Inside a pipe camera, a small gearmotor turns the camera head without end, and a slip ring on the same axis carries its wires. Both need one common mount, in a dry tube.

- Mounts behind a housing with four M3 threads on a 60 mm circle, at 45°; 20 mm spacers stand between.
- Slip ring on the roll axis: body 12.5 mm, flange 24 mm on the front side, with two 2.4 mm holes on an 18 mm circle.
- Motor 22.4 mm above the axis, behind the mount: pilot 10 mm, three M2 threads on a 17 mm circle. Its pinion works in front, with up to 128 N at the teeth, on a gear whose shaft turns in the housing. At true centres the pair has 0.2 mm of backlash.
- The camera's main lead runs past, 24.5 mm below the axis, and is already wired at its front end.
- A tube of 74 mm bore slides over it all afterwards.

Build rate: 150 a year.

Motor and slip ring share one plate. Both locating holes are milled in one setting: 13 mm on the axis and 10.2 mm for the motor's pilot, 22.4 mm apart.

The gear centres matter most here, and the plate alone does not fix them, as the large gear turns in the housing. The plate can shift 0.2 mm in its 3.4 mm screw holes, and the motor's pilot 0.1 mm in its own. Gears 0.3 mm too close lose 2 x 0.3 x tan 20° = 0.22 mm of backlash, more than they have, and bind. So the mesh is set before the tube goes on: with the four M3 screws loose, the plate is shifted until the gears keep a little play all the way round, and then the screws are tightened.

A 3 mm plate of 6061 aluminium is enough. The motor's three M2 screws hold about 0.87 N m, or 34 N each at 8.5 mm radius. The slip ring's two M2 screws thread into the plate itself and get 3 mm of thread, so there are no nuts to hold in a crowded space.

The disc is 71.5 mm across. The tube passes over it with 1.25 mm all round and cannot catch its edge.

At the bottom a slot 14 mm wide runs in from the rim, to 18.25 mm from the axis. Because it is open, the wired lead is simply laid in from the side; a closed hole would have to pass its plug.

CAD program (CadQuery, mm):

```python
"""Roll chassis."""

import math
import cadquery as cq

CLEARANCE = {1.6: 1.8, 2: 2.4, 2.5: 2.9, 3: 3.4, 4: 4.5, 5: 5.5, 6: 6.6}  # ISO 273
TUBE_SEAT = 74.5
ROLL_M = 0.8
ROLL_TEETH = (17, 39)
ROLL_MOTOR_Y, ROLL_PCD, SLIP_PCD, CHASSIS_PCD, CHASSIS_T = ROLL_M * sum(ROLL_TEETH) / 2, 17, 18, 60, 3


def polar(radius, angle):
    return radius * math.cos(math.radians(angle)), radius * math.sin(math.radians(angle))


def circle_of(pcd, count, start=0):
    return [polar(pcd / 2, start + i * 360 / count) for i in range(count)]


CHASSIS_HOLES = circle_of(CHASSIS_PCD, 4, 45)
ROLL_MOTOR_HOLES = [(x, ROLL_MOTOR_Y + y) for x, y in circle_of(ROLL_PCD, 3, 90)]

slot = cq.Workplane("XY").center(0, -TUBE_SEAT / 2).slot2D(38, 14, 90).extrude(CHASSIS_T)

chassis = (
    cq.Workplane("XY")
    .circle(TUBE_SEAT / 2 - 1.5)
    .extrude(CHASSIS_T)
    .cut(slot)
    .faces(">Z")
    .workplane(origin=(0, 0, CHASSIS_T))
    .pushPoints([(0, 0)])
    .hole(2 * 6.5)
    .pushPoints([(0, ROLL_MOTOR_Y)])
    .hole(2 * 5.1)
    .pushPoints(CHASSIS_HOLES)
    .hole(CLEARANCE[3])
    .pushPoints(ROLL_MOTOR_HOLES)
    .hole(CLEARANCE[2])
    .pushPoints(circle_of(SLIP_PCD, 2))
    .hole(2)  # M2
)

result = chassis
```
